This pulley takes the motor's belt drive into the base joint's reducer on a robot arm. Take the reducer's rotating input face as datum: it is 42 mm across, faces down and has six M3 threads on a 35.5 mm circle. The still reducer housing begins 6 mm above it. The belt is HTD 5M, 9 mm wide, with its middle 14 mm below the face; the motor's pulley has 36 teeth and flanges that guide the belt, and the drive is 1:1. A cable sleeve, 28 mm across, passes right through the middle and turns slowly with the reducer's output. Peak torque is 2.45 N m, the reducer's losses included, and top speed about 5,700 rpm, in a dry closed base. We need 150 a year.

A 1:1 drive means 36 teeth, 56.2 mm over the tips. Peak belt pull is only 2.45 / 0.0286 = 86 N, so wear and running true matter more than strength. I turn it from 7075, mill the tooth gaps and hard anodise it against belt wear. The pilot is masked for this, as a layer 0.05 mm thick would narrow it by about 0.05 mm and use up its 0.04 mm of play.

A 2 mm deep pilot, 42.04 mm across, centres it on the reducer's input and stays 4 mm clear of the still housing. Six M3 screws clamp a 4 mm flange. Their heads sit in a 42.5 mm counterbore under the teeth, which leaves 4.7 mm of rim below the tooth roots.

The 29 mm bore clears the cable sleeve by 0.5 mm all round. The teeth are 11 mm wide for the 9 mm belt. No flanges are needed, as the motor's pulley guides the belt, so the tooth gaps stay open to the cutter at one end.

The model, in FreeCAD:

```python
"""J1 driven pulley, for the base joint. z = 0 is the seat of the reducer's flange; the brief's datum, the input face, lies at z = -33.5."""

import FreeCAD as App
import Part
from FreeCAD import Vector
import math

CLEAR = {3: 3.4}  # ISO 273 medium
SPIGOT = 2
SLIP = 0.04
LEAD_IN = 0.5
EDGE = 0.4

in_z, in_d, in_pcd, bore = -33.5, 42, 35.5, 29
INPUT_FLANGE = 4
BELT_PITCH = 5
PITCH_LINE, GROOVE_DEEP, GROOVE_WIDE, TIP_RADIUS, TEETH_WIDE = 0.57, 2.16, 3.2, 0.5, 11
driven, belt_z = 36, -47.5


def bolt_circle(pcd, count, z):
    angles = [math.tau * k / count for k in range(count)]
    return [Vector(pcd / 2 * math.cos(a), pcd / 2 * math.sin(a), z) for a in angles]


def tip_diameter(teeth):
    return round(teeth * BELT_PITCH / math.pi - 2 * PITCH_LINE, 2)


def gap_flank(teeth):
    """One side of the tooth gap on +x: where the tip's radius leaves the outside diameter, its middle, and where it meets the round root."""
    tip = tip_diameter(teeth) / 2
    root = Vector(tip - GROOVE_DEEP + GROOVE_WIDE / 2, 0, 0)
    hub, apart = tip - TIP_RADIUS, GROOVE_WIDE / 2 + TIP_RADIUS
    x = (hub**2 - apart**2 + root.x**2) / (2 * root.x)
    centre = Vector(x, math.sqrt(hub**2 - x**2), 0)
    land = centre * (tip / hub)
    flank = centre + (root - centre) * (TIP_RADIUS / apart)
    out = (land - centre) + (flank - centre)
    middle = centre + out * (TIP_RADIUS / out.Length)
    return land, middle, flank


def spun(points):
    """A solid of revolution about z from points (diameter, z)."""
    profile = [Vector(d / 2, 0, z) for d, z in points]
    face = Part.Face(Part.makePolygon(profile + profile[:1]))
    return face.revolve(Vector(0, 0, 0), Vector(0, 0, 1), 360)


def grooves(teeth, low):
    """The tooth gaps of an HTD 5M pulley. Each gap is a round root between two rounded tips."""
    tip = tip_diameter(teeth) / 2
    land, middle, flank = gap_flank(teeth)
    outer = land * ((tip + 1) / tip)

    def at(p, side=1):
        return Vector(p.x, side * p.y, low - 1)

    wire = Part.Wire([
        Part.Arc(at(land, -1), at(middle, -1), at(flank, -1)).toShape(),
        Part.Arc(at(flank, -1), Vector(tip - GROOVE_DEEP, 0, low - 1), at(flank)).toShape(),
        Part.Arc(at(flank), at(middle), at(land)).toShape(),
        Part.LineSegment(at(land), at(outer)).toShape(),
        Part.LineSegment(at(outer), at(outer, -1)).toShape(),
        Part.LineSegment(at(outer, -1), at(land, -1)).toShape(),
    ])
    gap = Part.Face(wire).extrude(Vector(0, 0, TEETH_WIDE + 1))
    return [gap.rotated(Vector(0, 0, 0), Vector(0, 0, 1), 360 * k / teeth) for k in range(teeth)]


low, top = belt_z - TEETH_WIDE / 2, in_z + SPIGOT
shoulder = low + TEETH_WIDE + 1
flange_low = in_z - INPUT_FLANGE
tip_d = tip_diameter(driven)
neck_d = in_d + 6
relief_d = in_d + 0.5
seat_d = in_d + SLIP

outside = [
    (tip_d - 2 * EDGE, low),
    (tip_d, low + EDGE),
    (tip_d, shoulder - LEAD_IN),
    (tip_d - 2 * LEAD_IN, shoulder),
    (neck_d, shoulder),
    (neck_d, top - EDGE),
    (neck_d - 2 * EDGE, top),
]
inside = [
    (relief_d + 2 * EDGE, low),
    (relief_d, low + EDGE),
    (relief_d, flange_low),
    (bore + 2 * LEAD_IN, flange_low),
    (bore, flange_low + LEAD_IN),
    (bore, in_z - LEAD_IN),
    (bore + 2 * LEAD_IN, in_z),
    (seat_d, in_z),
    (seat_d, top - EDGE),
    (seat_d + 2 * EDGE, top),
]

pulley = spun(outside + inside[::-1])
pulley = pulley.cut(grooves(driven, low))

# input screws
screws = [Part.makeCylinder(CLEAR[3] / 2, INPUT_FLANGE + 2, point)
          for point in bolt_circle(in_pcd, 6, flange_low - 1)]
pulley = pulley.cut(screws)

result = pulley
Part.show(result)
```
